A pump shaft's rear bearing sits in an aluminium bulkhead, just in front of the motor. A ring must keep its outer race in the seat.

- Datum: the bulkhead's rear face on the shaft axis; distances run rearward.
- Bearing: 62 mm outside, standing 0.3 mm proud of the face. Its inner ring turns and is 36.8 mm across; a 32 mm spacer behind it turns too.
- Six M5 cap screws on a 46.5 mm radius pass through the bulkhead and also pull a bellows flange against its far side.
- The machined face is 112 mm across.
- The motor's end turns begin 12 mm from the face. Midway between two screws, a thermal switch comes within 7.5 mm.
- The running thrust, 1,180 N, pushes the bearing away from the ring, onto a shoulder.
- Dry air, warm from the motor. 4,000 are needed each year.

Since the running thrust goes to the shoulder, this ring is a keeper and can be a flat plate. It is laser cut from 3 mm mild steel, tumbled to take off the burrs, and zinc plated.

The 54 mm bore laps over the 62 mm outer race by 4 mm all round and stays well clear of the turning inner ring and spacer. Because the bearing stands 0.3 mm proud, the ring presses on it before it can settle on the bulkhead.

The outside is 108 mm, which fits the 112 mm machined face and leaves 3 mm of steel beyond each screw head. Six 5.5 mm holes pass the M5 screws. The steel spreads their pull over the softer aluminium while they draw in the bellows flange.

Height is short here. Ring, gap and a 5 mm screw head add up to 3 + 0.3 + 5 = 8.3 mm, so 3.7 mm remains to the end turns. The switch sits between screws, where only the plate lies in front of it.

The model, in build123d:

```python
"""Bearing cap. z = 0 is the face under the screw heads, 3.3 mm behind the bulkhead's rear face; z runs forward, to the bearing."""

from math import cos, radians, sin
from build123d import *

RING_T = 3


def polar(r, angle, centre=(0, 0)):
    return centre[0] + r * cos(radians(angle)), centre[1] + r * sin(radians(angle))


def bolt_circle(r, count, start=0):
    return [polar(r, start + 360 * k / count) for k in range(count)]


REAR_SCREWS = bolt_circle(46.5, 6)
bore = 27
radius = 54
screws = REAR_SCREWS
d = 5.5

with BuildPart() as part:
    with BuildSketch():
        Circle(radius)
        Circle(bore, mode=Mode.SUBTRACT)
        with Locations(screws):
            Circle(d / 2, mode=Mode.SUBTRACT)
    extrude(amount=RING_T)

result = part.part
```
